The sensor box on a motor stands on an insulating plate, and the plate on the motor's housing. Both joints must keep out splashes and dust, at up to 105 °C and with some oil about. One gasket design should serve both.

Each joint has a flat face on one side and a groove on the other. The groove is 1.2 deep and 2.7 wide halfway down, with walls that lean in by 3°. Its middle line is a rectangle of 15.5 x 29.5 with corners of radius 2.5. It runs round the cable's hole and both M4 screws, so these need no seals of their own. The screws pull the faces metal to plate, until they touch. Each motor takes two gaskets: 20,000 a year.

Since the faces close fully, the groove's depth sets the squeeze. A gasket 1.5 thick in a groove of 1.2 is squeezed by 0.3, or 20%, enough to seal without much screw force.

Rubber keeps its volume, so it needs room to spread. At 1.7 wide its section is 1.7 x 1.5 = 2.55 mm², about 80% of the groove, and the faces can still meet. The ring follows the groove's middle line, with 0.5 free on either side at the mouth.

FKM stands the oil and the 105 °C. The gasket is flat and of even thickness, so a steel-rule die cuts it from sheet, and no mould is needed. The two faces are alike, so it can't be fitted wrong way up.

The part in build123d (millimetres):

```python
"""Foot gasket."""

from build123d import *

GASKET_T = 1.5
FOOT_SEAL = (15.5, 29.5)
FOOT_GASKET_W = 1.7


def foot_seal_outline(beside):
    """The outline that runs so far outside the middle of the foot's seal."""
    with BuildSketch() as outline:
        RectangleRounded(FOOT_SEAL[0] + 2 * beside, FOOT_SEAL[1] + 2 * beside, 2.5 + beside)
    return outline.sketch


with BuildPart() as gasket:
    with BuildSketch():
        add(foot_seal_outline(FOOT_GASKET_W / 2))
        add(foot_seal_outline(-FOOT_GASKET_W / 2), mode=Mode.SUBTRACT)
    extrude(amount=GASKET_T)

result = gasket.part
```
